An enclosure rests on two ledges, each bolted to a sliding rail member. Please design the left one; 25,000 a year.

Datum: x inward from the back of the rail, y rearward from its front end, z up from its middle. The moving member's flat face is at x = 14, up to z = ±10.6, with M4 screws at z = 0, y = 35, 205, 259, 313 and 345. It is 396 mm long. The rail's fixed lip has its corner at x = 14, z = −18, and the ledge slides past it.

The enclosure's floor is 1 mm thick and starts at x = 22.4. M4 × 6 screws come down through it at x = 36, y = 40, 185 and 330, and for some enclosures at x = 42, y = 351. They must not go below z = −22.2, where the next rack unit begins. No loose nuts underneath.

The ledge carries 150 N in a dry room.

The screws' length fixes the height. With the leg's top at z = −17, a 6 mm screw through the 1 mm floor ends at −22.0, just above the next unit.

The ledge is a plain angle of 1.5 mm DC01, 356 mm long, with a 30 mm upright and a 40 mm leg. Even with all 150 N at the leg's edge, the bend sees 150 × 40 / 133 = 45 MPa, so mild steel is enough. The bend's outside radius of 3 mm carries the sheet round the fixed lip's corner with 0.9 mm to spare before coating.

Four tapped M4 collars, drawn 1.4 mm downward, replace nuts and give 2.9 mm of thread. Five 4.5 mm holes take the screws to the moving member. A progressive die does all of this. The free corners are rounded to 3 mm for hands and for the powder coat, which leaves the threads bare.

The model, in FreeCAD:

```python
"""Left ledge."""

import FreeCAD as App
import Part
from FreeCAD import Vector
import math

WIDTH = 14
M4_HOLE = 4.5
LEDGE_SCREWS = (35, 205, 259, 313, 345)
SHEET, BEND_R, CORNER = 1.5, 1.5, 3
LEDGE_FRONT, LEDGE_REAR, LEDGE_TOP, LEDGE_BOTTOM, LEDGE_TIP_X = 2, 358, 11.5, -18.5, 54
LEDGE_THREAD, LEDGE_COLLAR = 4, 1.4  # M4; the screws come down through the enclosure's floor, and end inside the rack unit
LEDGE_HOLES = [(36, 40 + 145 * i) for i in range(3)] + [(42, 351)]

# Centre of the bend
BEND_X, BEND_Z = WIDTH + SHEET + BEND_R, LEDGE_BOTTOM + SHEET + BEND_R


def point(x, z):
    return Vector(x, LEDGE_FRONT, z)


def bend_middle(radius):
    return point(BEND_X - radius * math.sqrt(0.5), BEND_Z - radius * math.sqrt(0.5))


outline = [
    Part.LineSegment(point(WIDTH, LEDGE_TOP), point(WIDTH, BEND_Z)),
    Part.Arc(point(WIDTH, BEND_Z), bend_middle(BEND_R + SHEET), point(BEND_X, LEDGE_BOTTOM)),
    Part.LineSegment(point(BEND_X, LEDGE_BOTTOM), point(LEDGE_TIP_X, LEDGE_BOTTOM)),
    Part.LineSegment(point(LEDGE_TIP_X, LEDGE_BOTTOM), point(LEDGE_TIP_X, LEDGE_BOTTOM + SHEET)),
    Part.LineSegment(point(LEDGE_TIP_X, LEDGE_BOTTOM + SHEET), point(BEND_X, LEDGE_BOTTOM + SHEET)),
    Part.Arc(point(BEND_X, LEDGE_BOTTOM + SHEET), bend_middle(BEND_R), point(WIDTH + SHEET, BEND_Z)),
    Part.LineSegment(point(WIDTH + SHEET, BEND_Z), point(WIDTH + SHEET, LEDGE_TOP)),
    Part.LineSegment(point(WIDTH + SHEET, LEDGE_TOP), point(WIDTH, LEDGE_TOP)),
]
profile = Part.Face(Part.Wire([segment.toShape() for segment in outline]))
ledge = profile.extrude(Vector(0, LEDGE_REAR - LEDGE_FRONT, 0))

# The four corners are the only edges as long as the sheet is thick
corners = [edge for edge in ledge.Edges if abs(edge.Length - SHEET) < 1e-6]
ledge = ledge.makeFillet(CORNER, corners)

# Round holes through the upright, at the height of the rail's middle (z = 0)
screws = [
    Part.makeCylinder(M4_HOLE / 2, 2 * SHEET, Vector(WIDTH - SHEET, y, 0), Vector(1, 0, 0))
    for y in LEDGE_SCREWS
]

# Tapped collars, drawn out of the sheet on its underside
threads = [
    Part.makeCylinder(
        LEDGE_THREAD / 2,
        2 * (LEDGE_COLLAR + SHEET),
        Vector(x, y, LEDGE_BOTTOM - LEDGE_COLLAR - SHEET),
    )
    for x, y in LEDGE_HOLES
]
collars = [
    Part.makeCylinder(
        (LEDGE_THREAD + SHEET) / 2, LEDGE_COLLAR, Vector(x, y, LEDGE_BOTTOM - LEDGE_COLLAR)
    ).cut(thread)
    for (x, y), thread in zip(LEDGE_HOLES, threads)
]

result = ledge.cut(screws + threads).multiFuse(collars)
Part.show(result)
```
